Two battery packs stand side by side in an aircraft, and a metal strap across both holds them down. Something soft has to go between strap and packs, so that the strap neither rattles nor wears through the anodised aluminium covers.

Measured from the strap's middle: the strap is 30 mm wide and flat on its underside until it bends down at 177 mm on each side, with a 2 mm inside radius. The pack tops reach from 3 to 178 mm on each side, at one level, 4 mm below the strap. Heights differ slightly from pack to pack, and both must be held.

The strap is taken off whenever a pack is exchanged, and the soft part must come away with it. Expect vibration and temperatures from -5 to 40 °C. 200 a year are needed.

Because the two packs can differ in height, the layer has to give separately over each one. A 6 mm foam strip does this: in the 4 mm gap it is squeezed by a third, and it still presses where a pack sits a little low.

One strip of 341 mm serves both packs and bridges the 6 mm between them. It ends 170.5 mm from the middle, about 6 mm before the strap's bends, so it lies flat and isn't pinched in the corners. At 26 mm wide it stays 2 mm inside each edge of the strap, where it can spread under pressure without being caught or peeled. Corners of 4 mm radius also resist peeling.

It is glued to the strap and lifts off with it. The outline is a plain rounded rectangle, so a simple steel-rule die cuts it from strip foam.

The model, in CadQuery:

```python
"""Strap pad."""

import cadquery as cq

PACK_W = 172
PACK_X = 90.5
STRAP_W = 30
STRAP_PAD_T = 6

result = (
    cq.Workplane("XY")
    .rect(2 * PACK_X + PACK_W - 12, STRAP_W - 4)
    .extrude(STRAP_PAD_T)
    .edges("|Z")
    .fillet(4)
)
```
